- Uppermost plate of a small indoor robot. It holds the controller, the stop button, a camera mast and a cross tube.
- All positions in mm from the middle of the axle, seen from above: x to the rear, y to the right.
- Four posts below, M3: (11, ±53), (87, ±53).
- Controller board, 54 x 78, centred at (17, 31): M3 at x = -5.5 and 39.5, y = 7 and 56. Its leads rise from below along its left edge, y = -8.
- Stop button: 16 mm threaded body at (26, -42), struck with up to 30 N.
- Mast foot, M3: (-25, 21.5), (-16, 21.5). Cross tube, M3: (50.7, -48.1), (61.6, 55.3).
- One USB lead, plug 14 x 7, passes down near (76, -32).
- An arm swings up in front: stay behind x = -40.
- Yearly need: one.

The hardest load is a hand hitting the stop button. It sits 15 mm along from one post on a 76 mm span, so 30 N gives about 360 N mm. Between the plate's edge and the lead opening, less the button's own hole, 21 mm of width remains. At 4 mm thickness that is 6.4 MPa, about a tenth of acrylic's strength. One laser-cut sheet therefore does the job, and it insulates the controller as well.

The front edge is not square. It comes forward to x = -31 only between y = -4 and 32, where the mast foot needs its two screws, and slopes back on both sides. That keeps 9 mm behind the arm's limit.

A 52 x 15 mm slot runs beside the controller, so its leads come up next to their sockets. A second opening, 14 x 20 mm, lets the USB plug through. All outer corners have an 8 mm radius.

The model, in build123d:

```python
"""Top deck."""

from build123d import *

M3_CLEAR = 3.4
BASE_Z, BASE_T, DECK_T = 10, 5, 4
POST_LENGTH = 60
SPACER_LENGTH = 10
BASE_TOP = BASE_Z + BASE_T
POWER_Z = BASE_TOP + POST_LENGTH
POWER_TOP = POWER_Z + DECK_T
ARM_DECK_Z = POWER_TOP + POST_LENGTH
ARM_DECK_TOP = ARM_DECK_Z + DECK_T
TOP_Z = ARM_DECK_TOP + POST_LENGTH
TOP_TOP = TOP_Z + DECK_T
DECK_HALF = 64
DECK_CORNER = 8
TOP_REAR = 98
TOP_FRONT = [(-2, -DECK_HALF), (-31, -4), (-31, 32), (-14, DECK_HALF)]


def pairs(*spots):
    """Each spot on the left and on the right."""
    return [(x, side * y) for x, y in spots for side in (-1, 1)]


def corners(x, y, length, width):
    """Four spots on a rectangle about x, y."""
    return [(x + i * length / 2, y + j * width / 2) for i in (-1, 1) for j in (-1, 1)]


UPPER_POSTS = pairs((87, 53), (11, 53))
TOP_WAY = (16, -19, 52, 15)
REAR_WAY = (76, -32, 14, 20)
WAY_CORNER = 3
CONTROLLER_X = 17
CONTROLLER_Y = 31
CONTROLLER_HOLES = corners(0, 0.5, 45, 49)
STOP_AT = (26, -42)
STOP_HOLE = 16.2
BAR_SIZE = 20
BAR_START = (48, -74)
BAR_SKEW = 6
BAR_BOLTS = (26, 130)
MAST_T = 3
ANGLE_X = -25
ANGLE_HOLES = [(x, 20) for x in (0, 9)]
CONTROLLER = Pos(CONTROLLER_X, CONTROLLER_Y, TOP_TOP + SPACER_LENGTH)
BAR = Location((*BAR_START, TOP_TOP + BAR_SIZE / 2), (0, 0, -BAR_SKEW))
ANGLE = Pos(ANGLE_X, MAST_T / 2, TOP_TOP)


def spot(frame, x=0, y=0, z=0):
    """A point of a frame, in the frame that holds it."""
    return tuple((frame * Pos(x, y, z)).position)


def plan(frame, spots):
    """Spots of a frame, seen from above."""
    return [spot(frame, *s)[:2] for s in spots]


CONTROLLER_SPOTS = plan(CONTROLLER, CONTROLLER_HOLES)
BAR_SPOTS = plan(BAR, [(0, s) for s in BAR_BOLTS])
ANGLE_SPOTS = plan(ANGLE, ANGLE_HOLES)
CUT = Mode.SUBTRACT


def cable_way(x, y, length, width):
    with Locations((x, y)):
        RectangleRounded(length, width, WAY_CORNER, mode=CUT)


def screw_holes(spots, d=M3_CLEAR):
    with Locations(*spots):
        Circle(d / 2, mode=CUT)


with BuildPart() as deck:
    with BuildSketch() as outline:
        Polygon(*pairs((TOP_REAR, DECK_HALF)), *TOP_FRONT[::-1], align=None)
        fillet(outline.vertices(), DECK_CORNER)
        screw_holes(UPPER_POSTS + CONTROLLER_SPOTS + BAR_SPOTS + ANGLE_SPOTS)
        screw_holes([STOP_AT], STOP_HOLE)
        cable_way(*TOP_WAY)
        cable_way(*REAR_WAY)
    extrude(amount=DECK_T)

result = deck.part
```
